This floor joins a robot carriage's steel cheeks (inner faces x = ±297 mm) and carries its lift mast. From its centre, x runs across the track and y along it. Beams stand at x = ±325; sleepers end 34 mm below its top, and a cover hangs 8 mm above. It bears 4 kN, and end stops tip the mast by 3.8 kN m along y.

Mast: M10 at (-254, ±35), (-252, ±108), (-224, ±148), (-198, ±174); 6 mm pins (-252, ±70). Posts, M8: y ±10 about (119.5, -238.5), (180.5, -178.5), (224.5, -120); y ±14 about (-72, 196). Shroud, M6: radius 296, ±12° from diagonals. Buffers, M6: (-187, ±124). Earth, M6: (-10, 150). 92 mm fans, M4 on 82.5 squares: (70, 195), (165, 110). Distributor, M4: (-65, -75 ±50). Board, M3: (40 ±60, 80 ±35). Yearly: 60.

The mast needs a stiff, flat seat on a part that is also welded to two cheeks. I use 19.05 mm mild steel plate, laser cut, and grind 0.3 mm off after welding, because the welds pull it out of flat.

At 636 x 580 mm it clears each beam by 7 mm. Its underside stays 15 mm above the sleepers.

The tipping moment acts on the mast's outer screws, 348 mm apart, with 3800 / 0.348 = 10.9 kN each, 99 mm from a cheek. If a strip 200 mm wide carries that and rests freely on both cheeks, it bends at about 77 MPa.

Mast and posts have plain through holes, so their screws come up from below. Shroud, buffers and earth get M6 threads. The small M4 and M3 threads are blind, 14.5 and 10 mm deep. Each fan has an 86 mm opening. The pin holes are reamed after welding, with the other holes.

The model, in CadQuery:

```python
"""Carriage floor."""

import math
import cadquery as cq

SIDES = (-1, 1)
CLEAR = {3: 3.4, 4: 4.5, 5: 5.5, 6: 6.6, 8: 9, 10: 11, 12: 13.5}
PLATE_19 = 19.05
GRINDING = 0.3  # taken off the carriage's floor, under the mast
DOWEL_HOLE = 11
DOWEL_FIT = 0.02


def polar(r, angle, at=(0, 0)):
    return at[0] + r * math.cos(math.radians(angle)), at[1] + r * math.sin(math.radians(angle))


def grid(xs, ys):
    return [(x, y) for x in xs for y in ys]


def both(size, middle=0):
    return middle - size / 2, middle + size / 2


FLOOR_HALF = (318, 290)
FLOOR_THICK = PLATE_19 - GRINDING
FANS = [(70, 195), (165, 110)]
FAN = 92
FAN_PITCH = 82.5
FLOOR_EARTH = (-10, 150)
BASE_BOARD_AT = (40, 80)
BASE_BOARD_HOLES = grid((-60, 60), (-35, 35))
POST = (19.05, 38.1)
POST_SCREWS = grid((0,), (-10, 10))
RISER_AT = (224.5, -120)
STAGE_CHAIN = dict(y=-238.5, post=110)
SLIDER_CHAIN = dict(y=-178.5, post=171)
LIFT_CHAINS = (STAGE_CHAIN, SLIDER_CHAIN)
JUNCTION_AT = (-65, -75)
JUNCTION_SCREWS = grid((0,), (-50, 50))
SHROUD_SCREWS = [polar(296, 45 + 90 * k + s * 12) for k in range(4) for s in SIDES]
MAST_X = -264
MAST_BACK = 122
MAST_END_HOLES = [(12 - 2 * (y < 100), s * y) for s in SIDES for y in (35, 108)] + [(z, s * (MAST_BACK - 14 + z)) for s in SIDES for z in (40, 66)]
END_DOWELS = grid((12,), (-70, 70))
NUT_POST_AT = (-72, 196)
NUT_POST_SCREWS = grid((0,), (-14, 14))
FLOOR_BUFFERS = grid((-187,), (-124, 124))


def shifted(points, by):
    return [(x + by[0], y + by[1]) for x, y in points]


MAST_FOOT = [(MAST_X + z, y) for z, y in MAST_END_HOLES]
MAST_DOWELS = shifted(END_DOWELS, (MAST_X, 0))
FAN_SCREWS = [p for at in FANS for p in shifted(grid(both(FAN_PITCH), both(FAN_PITCH)), at)]
POSTS = [(c["post"] + POST[0] / 2, c["y"]) for c in LIFT_CHAINS] + [RISER_AT]
POST_FEET = [p for at in POSTS for p in shifted(POST_SCREWS, at)]
NUT_POST_HOLES = shifted(NUT_POST_SCREWS, NUT_POST_AT)

floor = (
    cq.Workplane("XY")
    .rect(2 * FLOOR_HALF[0], 2 * FLOOR_HALF[1])
    .extrude(FLOOR_THICK)
    .edges("|Z")
    .fillet(20)
)

floor = (
    floor.faces(">Z")
    .workplane(origin=(0, 0, FLOOR_THICK))
    .pushPoints(FANS)
    .hole(FAN - 6)
    .pushPoints(MAST_FOOT)
    .hole(CLEAR[10])
    .pushPoints(MAST_DOWELS)
    .hole(6 - DOWEL_FIT, DOWEL_HOLE)
    .pushPoints(POST_FEET + NUT_POST_HOLES)
    .hole(CLEAR[8])
    .pushPoints(SHROUD_SCREWS + FLOOR_BUFFERS + [FLOOR_EARTH])
    .hole(6)
    .pushPoints(FAN_SCREWS + shifted(JUNCTION_SCREWS, JUNCTION_AT))
    .hole(4, 14.5)
    .pushPoints(shifted(BASE_BOARD_HOLES, BASE_BOARD_AT))
    .hole(3, 10)
)

result = floor
```
